Maintenance staff need to read the type and serial number of a gripper plate while it hangs in its stand. The marking goes on the plate's anodised rim, a cylinder 174 mm in diameter. Between an air fitting and a milled flat there is a free patch 30 mm high and 70 mm round the curve. The surface gets oil mist and is wiped with a rag; the temperature stays between 5 and 45 °C. One plate carries one, which makes 1,000 a year.

Printed polyester film with its own adhesive stands oil and wiping better than paper, and needs no holes in the rim. A steel-rule die cuts it cheaply at this number.

The label is 18 mm round the curve and 25 mm high, so it keeps a margin inside the free patch. Over 18 mm the rim falls away by only 0.5 mm at each edge, and film 0.1 mm thick follows that without lifting. The corners have a 1 mm radius: sharp ones would catch the rag and peel, and the bent rule of the die needs a radius anyway.

The part in CadQuery (millimetres):

```python
"""Body label. Wrapped on the rim; the origin is the middle of its sticky side."""

import cadquery as cq

BODY_D = 174
RIM_T = 34
BOSS_H = 2
BODY_T = RIM_T + BOSS_H
LABEL_T, LABEL_R = 0.1, 1
BODY_LABEL = (18, 25)

outline = cq.Workplane("XY").box(*BODY_LABEL, 2 * BODY_T).edges("|Z").fillet(LABEL_R)

label = (
    cq.Workplane("XZ")
    .center(0, -BODY_D / 2)
    .circle(BODY_D / 2 + LABEL_T)
    .circle(BODY_D / 2)
    .extrude(BODY_T, both=True)
    .intersect(outline)
)

result = label
```
